- Lid over an opening on top of a robot's forearm. It also carries the air valves and the user socket.
- Datum: the middle of the opening, which is 70 x 100 mm. Four M5 threads lie round it at (±42, ±52).
- Two valves hang below at x = ±17. Each has two outlets in its top face, at y = 8 and 28, sealed by O-rings of 11 mm bore, and M3 threads at y = -3.5 and 39.5.
- Above each outlet comes a G1/8 fitting or plug with a stud 5.5 mm long.
- User socket: thread M20 x 1.5, at (-15, -32).
- An M6 post for a cable clip hangs below at (22, -17.5).
- Air at 6 bar; dust and hosing from outside.
- 400 a year.

The plate itself works as the manifold: a fitting screws in from above, the valve seals from below, and no hose runs between them. That sets the thickness. At 6 mm the 5.5 mm studs end inside the plate and leave the face under the O-rings flat. G1/8 gets about six turns there, and the socket's M20 four.

Each O-ring encloses about 13 mm, so 6 bar pushes with some 80 N per outlet, or at most 160 N on a valve's two M3 screws. A flat plate bears that without ribs.

I cut it from 5052-H32 sheet, 104 × 124 mm with corners of 14. It overlaps the opening by 17 mm at the sides and 12 at the ends, which leaves a continuous band for a gasket. That band doesn't guard the four M3 holes and the post's M6 thread, which run right through the plate inside it and outside the O-rings. Hosed water would creep into the forearm there, so I have the M3 screws set with silicone sealant under their heads, and the post with thread sealant. Each is renewed whenever its screw or post comes out. Holes are cut, threads tapped, edges tumbled, and the plate is painted.

The part in build123d (millimetres):

```python
"""Valve plate."""

import math
from dataclasses import dataclass
from build123d import *

PITCH = {3: 0.5, 4: 0.7, 5: 0.8, 6: 1, 8: 1.25, 10: 1.5, 12: 1.75, 16: 2}
CLEAR = {3: 3.4, 4: 4.5, 5: 5.5, 6: 6.6, 8: 9, 10: 11, 12: 13.5, 16: 17.5}
G18 = (9.728, 0.907)
HATCH = (104, 124, 14, 6)  # valve plate on the forearm
HATCH_SCREWS = (42, 52)
CLAMP_WALL = 2.5
WRIST_BUNDLE, COIL_CLAMP = 18, (22, -36)  # the four lines beyond axis 4, and the place of their clip under the valve plate


def facing(origin, normal, across):
    """A work plane whose z looks out of the piece."""
    return Plane(origin=origin, z_dir=normal, x_dir=across)


def top(z, x=0, y=0):
    return facing((x, y, z), (0, 0, 1), (1, 0, 0))


def corners(x, y):
    return [(x, y), (-x, y), (-x, -y), (x, -y)]


def chamfered(profile):
    """The corners (r, z) of a turned profile; a third figure chamfers its corner."""
    out = []
    for before, here, after in zip([profile[-1], *profile], profile, [*profile[1:], profile[0]]):
        for other in (before, after) if len(here) > 2 else ():
            share = here[2] / math.dist(here[:2], other[:2])
            out.append((here[0] + (other[0] - here[0]) * share, here[1] + (other[1] - here[1]) * share))
        if len(here) == 2:
            out.append(here)
    return out


def turned(profile, plane=Plane.XY):
    """A solid of revolution about the plane's z."""
    with BuildPart() as solid:
        with BuildSketch(Plane.XZ):
            with BuildLine():
                Polyline(*chamfered(profile), close=True)
            make_face()
        revolve(axis=Axis.Z)
    return plane.location * solid.part


def closed(side):
    """A list of (radius, z), closed along the axis."""
    return [(0, side[0][1]), *side, (0, side[-1][1])]


def rod(plane, d, z0, z1, at=(0, 0)):
    return Solid.make_cylinder(d / 2, z1 - z0, facing(plane.from_local_coords((*at, z0)), plane.z_dir, plane.x_dir))


def block(plane, wide, high, corner, z0, z1, at=(0, 0)):
    with BuildPart() as solid:
        with BuildSketch(plane.offset(z0)):
            with Locations(at):
                RectangleRounded(wide, high, corner) if corner else Rectangle(wide, high)
        extrude(amount=z1 - z0)
    return solid.part


@dataclass
class Cut:
    """Holes or pockets at spots of a work plane, running down from it."""
    kind: str  # drill, tap, ream, bore, pocket, rim or mouth for the edge of a face or a hole, or back for a spot face or groove behind a narrower bore
    plane: Plane
    spots: list
    size: object  # a diameter; for a pocket or a rim, width, height and corner radius
    depth: float
    through: bool = False
    pitch: float = 0
    cored: float = 0  # diameter of the hole that is there before
    over: float = 0  # how far metal stands above the plane
    lead: float = 0
    fit: bool = False  # bored to H7, as is every bore with a lead-in


def drilled(plane, spots, d, depth):
    return Cut("drill", plane, spots, d, depth, through=True)


def tapped(plane, spots, thread, depth, through=False):
    d, pitch = thread if isinstance(thread, tuple) else (thread, PITCH[thread])
    return Cut("tap", plane, spots, d, depth, through, pitch)


def rim_chip(wide, high, corner, depth):
    """What a chamfer takes off the rim of a face; it reaches past the edge for the draft of a cast wall."""
    if wide == high == 2 * corner:
        return turned([(corner - depth, 0), (corner + 1, -depth - 1), (corner + 1, 0)])
    with BuildPart() as chip:
        add(block(Plane.XY, wide + 2, high + 2, corner + 1, -depth - 2, 0))
        with BuildSketch(top(-depth - 2)):
            RectangleRounded(wide + 4, high + 4, corner + 2)
        extrude(amount=depth + 3, taper=45, mode=Mode.SUBTRACT)
    return chip.part


def pilot_drill(cut):
    """Diameter and full depth of the drill that goes ahead of a tap or reamer."""
    if cut.kind == "tap":
        return round((cut.size - cut.pitch) * 20) / 20, cut.depth + 2 * cut.pitch
    return cut.size - 0.2, cut.depth + 1


def cutters(cut):
    r, low = 0 if cut.kind in ("pocket", "rim") else cut.size / 2, -cut.depth - 0.5 * cut.through
    if cut.kind == "pocket":
        tool = block(Plane.XY, *cut.size, low, cut.over)
    elif cut.kind == "rim":
        tool = rim_chip(*cut.size, cut.depth)
    elif cut.kind == "mouth":
        tool = turned(closed([(r + cut.lead + 1, 1), (r - 1, low - 1)]))
    elif cut.kind in ("tap", "ream") and not cut.through:
        d, deep = pilot_drill(cut)
        tool = turned([(0, cut.over), (r, cut.over), (r, low), (d / 2, low), (d / 2, -deep), (0, -deep - d / 2 * math.tan(math.radians(20)))])
    elif cut.lead:
        tool = turned(closed([(r + cut.lead, 0), (r, -cut.lead), (r, low)]))
    else:
        tool = rod(Plane.XY, cut.size, low, cut.over)
    return [cut.plane.location * Pos(*spot) * tool for spot in cut.spots]


def machine(cuts):
    for cut in cuts:
        add(cutters(cut), mode=Mode.SUBTRACT)


def machined(blank, cuts=(), *less):
    with BuildPart() as piece:
        add(blank)
        machine(cuts)
        for solid in less:
            add(solid, mode=Mode.SUBTRACT)
    return piece.part


def clip_reach(d):
    """From the middle of a P-clip's loop to its screw; the legs are longer than usual, so that a straight driver passes the loop."""
    return d / 2 + CLAMP_WALL + 7


M20 = (20, 1.5)
VALVE_PORTS = [(x, y) for x in (-17, 17) for y in (8, 28)]
VALVE_SCREWS = [(x, y) for x in (-17, 17) for y in (-3.5, 39.5)]  # set with sealant under their heads
HATCH_SOCKET = [(-15, -32)]
HATCH_POST = [(COIL_CLAMP[0], COIL_CLAMP[1] + clip_reach(WRIST_BUNDLE))]  # set with sealant on its thread


def valve_plate_cuts():
    face, thick = top(HATCH[3]), HATCH[3]
    return [drilled(face, corners(*HATCH_SCREWS), CLEAR[5], thick), drilled(face, VALVE_SCREWS, CLEAR[3], thick),
            *[tapped(face, spots, thread, thick, through=True) for spots, thread in ((VALVE_PORTS, G18), (HATCH_SOCKET, M20), (HATCH_POST, 6))]]


result = machined(block(Plane.XY, *HATCH[:3], 0, HATCH[3]), valve_plate_cuts())
```
